People work beside this robot arm, so its shoulder joint needs a smooth cover with no gap for fingers. The cover splits in the plane x = 0; this is the half on −x, and the other half mirrors its outside.

From the joint's centre, the largest thing inside is a drive flange of 114 mm diameter between y = 38 and 50, with 0.5 mm chamfers. On it stands an end stop that reaches 56 mm from the y axis, out to y = 75, and its screw heads to y = 79. Inside the neck, the fixed body of the drive below, 95 mm in diameter, comes up to z = −92. The cover turns above a fixed ring of 120 mm diameter at z = −105, and beside a moving link whose face is at y = 84. Two M3 threads in the housing, facing −x at (−57, 23, 0) and (−44, 0, −75), can hold it. It sees knocks but no working load, and must come off for repairs. With 100 a year, a tool of more than €5,000 is ruled out.

The flange's chamfered rim reaches 75.5 mm from the centre, and that sets the inside of the ball. With a 2.5 mm wall the outside radius is 78 mm. A plain inside would clear that rim by only 0.01 mm, and a print of this size strays by about 0.3 mm, so the shell could jam on the rim and hold the seam open. So a groove runs inside along the rim, 0.5 mm deep from y = 47 to 51. It opens the gap there to 0.5 mm and leaves 2 mm of wall. The other half needs the same groove, and I ask its designer for it. A neck runs down to z = −104 and a collar out to y = 83, which leaves 1 mm to the ring and to the link.

An injection mould for this shape, with its bosses and deep wells, would break the tool limit. Printing in PA12 powder makes them at no extra cost, and the skin is filled and painted.

Two pillars inside rest on the housing and take the M3 screws. Seven more screws along the seam draw the other half on. All are driven from this side, so one face of the joint stays clean. Their 6.2 mm wells meet the ball at a glancing angle, so I open each mouth to a lip 1.2 mm thick instead of a feather edge.

The model, in FreeCAD:

```python
"""Shoulder shell right."""

import math
import FreeCAD as App
import Part
from FreeCAD import Vector

SHELL_T = 2.5
WELL_D, WELL_MOUTH, WELL_LIP = 6.2, 5.8, 1.2  # the shells' screw wells; the width of their mouth, and the wall that is left where it begins
SHOULDER_FACE = 84

# The shell round a double joint: a ball, a neck along z and a collar along y.
BALL_R = 78
NECK_END = (59, -104)  # radius, z
NECK_ROOT = (62, -40)
BLEND = 15
COLLAR = (59, SHOULDER_FACE - 1)  # radius, y
FRONT_SCREWS = (32, -3, -39, -66, -95)  # z of each
REAR_SCREWS = ((53, -95), (25, 67))  # (y, z) of each
ANCHORS = ((57, 23, 0), (44, 0, -75))  # (radius, y, z) of the housing's rings that it is screwed to
RELIEF = (0.5, 47)  # depth of a groove inside that clears the drive flange's rim, and the y where it begins; it runs out into the collar
CLEAR = {2.5: 2.7, 3: 3.4, 4: 4.5, 5: 5.5, 6: 6.6, 8: 9, 10: 11}


def holes(points, d, depth, x):
    """Holes into the face at that x, so deep."""
    return [Part.makeCylinder(d / 2, depth, Vector(x, y, z), Vector(-1, 0, 0)) for y, z in points]


def ball_body(inset=0):
    """A ball with its neck and collar; with an inset, the room inside."""
    r, blend = BALL_R - inset, BLEND + inset
    root = Vector(NECK_ROOT[0] - inset, 0, NECK_ROOT[1])
    end = Vector(NECK_END[0] - inset, 0, NECK_END[1] - inset)

    # the blend touches the neck's side and the ball
    down = (end - root).normalize()
    out = Vector(-down.z, 0, down.x)
    start = root + out * blend
    along = start.dot(down)
    run = -along + math.sqrt(along ** 2 - start.dot(start) + (r + blend) ** 2)
    centre = start + down * run
    on_neck = root + down * run
    on_ball = centre * (r / (r + blend))
    toward_ball = centre * (1 / (r + blend))
    crown = centre - (toward_ball + out).normalize() * blend

    top, foot = Vector(0, 0, r), Vector(0, 0, end.z)
    half = Part.Wire([
        Part.Arc(top, Vector(r, 0, 0), on_ball).toShape(),
        Part.Arc(on_ball, crown, on_neck).toShape(),
        Part.LineSegment(on_neck, end).toShape(),
        Part.LineSegment(end, foot).toShape(),
        Part.LineSegment(foot, top).toShape(),
    ])
    body = Part.Face(half).revolve(Vector(0, 0, 0), Vector(0, 0, 1), 360)
    collar = Part.makeCylinder(COLLAR[0] - inset, COLLAR[1] + inset - 20, Vector(0, 20, 0), Vector(0, 1, 0))
    return body.fuse(collar).removeSplitter()


def girth(z):
    """The radius of the ball or its neck at that height."""
    (r0, z0), (r1, z1) = NECK_END, NECK_ROOT
    return max(r1 + (r0 - r1) * (z - z1) / (z0 - z1) if z / z1 > 1 else 0, math.sqrt(max(BALL_R ** 2 - z * z, 0)))


def seam_screws():
    """(y, z) of the screws that draw the two shells together."""
    return [(6.5 - round(girth(z), 1), z) for z in FRONT_SCREWS] + list(REAR_SCREWS)


def well_mouth(y, z):
    """The slot from a screw well's axis out through the skin. It begins where the wall over the well has thinned to the lip, and runs away from the seam."""
    flare = girth(z - 0.5) - girth(z + 0.5)
    out = Vector(0, math.copysign(1, y), flare).normalize()
    under_skin = Vector(0, y, z) + out * (WELL_D / 2 + WELL_LIP)
    origin = Vector(-math.sqrt(girth(under_skin.z) ** 2 - under_skin.y ** 2), y, z)
    along = Vector(-1, 0, 0)
    across = out.cross(along)
    r, length = WELL_MOUTH / 2, 4 * WELL_D

    def at(u, v):
        return origin + along * u + across * v

    slot = Part.Wire([
        Part.LineSegment(at(r, -r), at(length - r, -r)).toShape(),
        Part.Arc(at(length - r, -r), at(length, 0), at(length - r, r)).toShape(),
        Part.LineSegment(at(length - r, r), at(r, r)).toShape(),
        Part.Arc(at(r, r), at(0, 0), at(r, -r)).toShape(),
    ])
    return Part.Face(slot).extrude(out * WELL_D)


def make_shell():
    """The half of the ball on -x. The screws go in from this half; saddles inside it rest on the housing."""
    depth, start = RELIEF
    relief_r = BALL_R - SHELL_T + depth
    relief = Part.makeSphere(relief_r, Vector(0, 0, 0), Vector(0, 1, 0),
                             math.degrees(math.asin(start / relief_r)), 90, 360)
    room = ball_body(SHELL_T).fuse(relief).removeSplitter()
    posts = [Part.makeCylinder(4.5, 90, Vector(-45, y, z), Vector(1, 0, 0)) for y, z in seam_screws()]
    saddles = [Part.makeCylinder(4.8, 40, Vector(-radius, y, z), Vector(-1, 0, 0)) for radius, y, z in ANCHORS]
    room = room.cut(posts).cut(saddles)

    shell = ball_body().cut(room)
    shell = shell.common(Part.makeBox(100, 200, 240, Vector(-100, -100, -120)))
    shell = shell.cut(holes(seam_screws(), 3.3, 5, 0))
    shell = shell.cut(holes(seam_screws(), WELL_D, 60, -4))
    # a well meets the skin at a glancing angle, so its mouth is opened to a blunt, round lip
    shell = shell.cut([well_mouth(y, z) for y, z in seam_screws()])
    for radius, y, z in ANCHORS:
        shell = shell.cut(holes([(y, z)], CLEAR[3], 5, -radius))
        shell = shell.cut(holes([(y, z)], 6.2, 40, -radius - 3))
    return shell.removeSplitter()


result = make_shell()
Part.show(result)
```
